- Purpose: trim weight inside the end of a rotating gantry column. About 70 N m is needed, in steps of 25 N m or less.
- Datum: the axis of a drive screw in the column, on the outer face of a bulkhead 1,005 mm from the gantry axis; x to the side, y toward the column's back.
- Free room: x from 50 mm (a gearbox) to 143 mm (tips of rail screws); y from −45 to 163 mm; 88 mm from bulkhead to column end, screw heads included.
- The bulkhead has M10 threads at x = 100, y = 10 and 130.
- The column turns right over, so the weight must hold in every position.
- Enclosed and dry.
- 120 a year.

Equal plates make the trim adjustable: leave out one or two. S235 is dense and cheap enough for ballast, and a laser cuts the outline from 20 mm plate. The plates are powder-coated.

Each measures 80 x 185 x 20 mm and weighs 2.3 kg. At about 1,035 mm from the axis that's 2.3 × 9.81 × 1.035 = 23 N m, so three give 70 N m.

The 80 mm width leaves 10 mm to the gearbox and 3 mm to the screw tips. Three plates stack to 60 mm, and a 10 mm screw head on top still leaves 18 mm to the column's end. That's too little for a fourth 20 mm plate, so three are the most that fit. Two 11 mm holes let long M10 screws pass through the whole stack. With two screws no plate can swing as the column turns.

CAD program (FreeCAD, mm):

```python
"""Balance plate. Its x = 0 is x = 100 in the brief, on the line of the two threads; y is the same."""

import FreeCAD as App
import Part
from FreeCAD import Vector

CLEAR = {3: 3.4, 4: 4.5, 5: 5.5, 6: 6.6, 8: 9, 10: 11, 12: 13.5, 16: 17.5, 20: 22}  # ISO 273 medium

WEIGHT_BOLTS = [(0, 10), (0, 130)]
WEIGHT_T = 20

plate = Part.makeBox(80, 185, WEIGHT_T, Vector(-40, -25, 0))
corners = [e for e in plate.Edges if e.BoundBox.ZLength > WEIGHT_T / 2]
plate = plate.makeFillet(6, corners)

holes = [Part.makeCylinder(CLEAR[10] / 2, WEIGHT_T + 2, Vector(x, y, -1)) for x, y in WEIGHT_BOLTS]
plate = plate.cut(holes)

result = plate
Part.show(result)
```
